In each pole of a 75 A circuit breaker, a conductor leads from the overload element on the case floor up to the cable terminal. The datum is its fixing screw on the floor: x toward the terminal, z up from the floor.

- M3 x 5 screw from below, through 1.8 mm of floor.
- An overload strip 8 mm wide lies on the conductor from x -4 to 4, with a 5.1 mm hole on the screw's axis.
- A steel magnet channel, 12.2 mm wide, sits against an upright face at x 9, from z 4 to 17.4.
- Terminal: M8 cable lug with a palm up to 17 mm wide, axis at x 22.5; underside seated at z 17 over a captive nut.
- Room: 14.8 mm wide; the case ends at x 31. A post beside the screw, from x -6.2 to 1, stands 5.2 mm off the centre line.
- 75 A continuously, 10 kA for milliseconds, 70 °C.
- 600,000 a year.

Heat from 75 A sets the section. The strap is ETP copper, 14 x 1.9 mm, which gives 26.6 mm² and 75 / 26.6 = 2.8 A/mm². 

At 600,000 a year it is pierced, trimmed, bent and tapped in a progressive die, then silver plated so that the lug joint keeps a low resistance. One strip makes foot, upright and terminal palm, without a joint. The inside bend radius is one thickness, 1.9 mm.

The foot narrows to 10 mm, because the full 14 mm would run into the post 5.2 mm from the centre line. That leaves 19 mm² beyond the screw hole, or 3.9 A/mm², over a short length beside wider copper.

A drawn collar stands 1.3 mm above the foot. It gives the M3 screw 3.2 mm of thread, about six turns, where the bare sheet would give fewer than four. The terminal hole is 8.4 mm for the M8 screw.

The part in build123d (millimetres):

```python
"""Load strap, drawn where it lies in the breaker: the brief's datum is at x 34, y 0, z 5 here."""

from math import copysign
from build123d import *

LENGTH = 130
END = LENGTH / 2
SEAT = 22
FLOOR = 5
DRAFT = 0.6
TERMINAL_X = 56.5
STRAP_T = 1.9
STRAP_W = 14
STRAP_LEG_X = 43
LOAD_SCREW_X = 34
LUG_HOLE = 8.4
M3 = 3
COLLAR = 1.3
BIMETAL_X = 39.5
FOOT_X = 30
FOOT_W = 10
CUT = Mode.SUBTRACT


def pair(value):
    return (-value, value)


def grid(xs, ys):
    return [(x, y) for x in xs for y in ys]


STRAP_TOP = SEAT + STRAP_T
LEG_X, FOOT_Z, PALM_Z = STRAP_LEG_X + STRAP_T / 2, FLOOR + STRAP_T / 2, SEAT + STRAP_T / 2
LOAD_PATH = [(END - 1, PALM_Z), (LEG_X, PALM_Z), (LEG_X, FOOT_Z), (FOOT_X, FOOT_Z)]


def prism(x0, x1, width, z0, z1, ys=(0,), mode=Mode.ADD, r=0, draft=DRAFT):
    """Drafted blocks or pockets, one at each y: to size at z0, narrower toward z1."""
    way = copysign(1, z1 - z0)
    with BuildSketch(Plane((0, 0, z0), (1, 0, 0), (0, 0, way))) as plan:
        with Locations([((x0 + x1) / 2, way * y) for y in ys]):
            RectangleRounded(abs(x1 - x0), width, r) if r else Rectangle(abs(x1 - x0), width)
    return extrude(plan.sketch, abs(z1 - z0), taper=draft, mode=mode)


def boss(d, z0, z1, points=((0, 0),), mode=Mode.ADD, draft=DRAFT):
    """Drafted bosses or cored holes: to size at z0, narrower toward z1."""
    way = copysign(1, z1 - z0)
    with BuildSketch(Plane((0, 0, z0), (1, 0, 0), (0, 0, way))) as plan:
        with Locations([(x, way * y) for x, y in points]):
            Circle(d / 2)
    return extrude(plan.sketch, abs(z1 - z0), taper=draft, mode=mode)


def bent(plane, path, thickness, radius):
    """Section of sheet bent along a middle line, with this inside radius."""
    with BuildSketch(plane) as section:
        with BuildLine():
            FilletPolyline(*path, radius=radius + thickness / 2)
        trace(line_width=thickness)
    return section.sketch


def collars(thickness, xs):
    """Drawn collars tapped M3, in sheet that lies on the floor"""
    boss(M3 + thickness, FLOOR, FLOOR + thickness + COLLAR, grid(xs, [0]), draft=0)
    boss(M3, FLOOR, FLOOR + thickness + COLLAR, grid(xs, [0]), CUT, draft=0)


with BuildPart() as strap:
    extrude(bent(Plane.XZ, LOAD_PATH, STRAP_T, STRAP_T), STRAP_W / 2, both=True)
    prism(FOOT_X - 3, BIMETAL_X - 1, 6, FLOOR, FLOOR + STRAP_T, pair(FOOT_W / 2 + 3), CUT, r=1.5, draft=0)
    boss(LUG_HOLE, SEAT, STRAP_TOP, [(TERMINAL_X, 0)], CUT, draft=0)  # lug M8
    collars(STRAP_T, [LOAD_SCREW_X])

result = strap.part
```
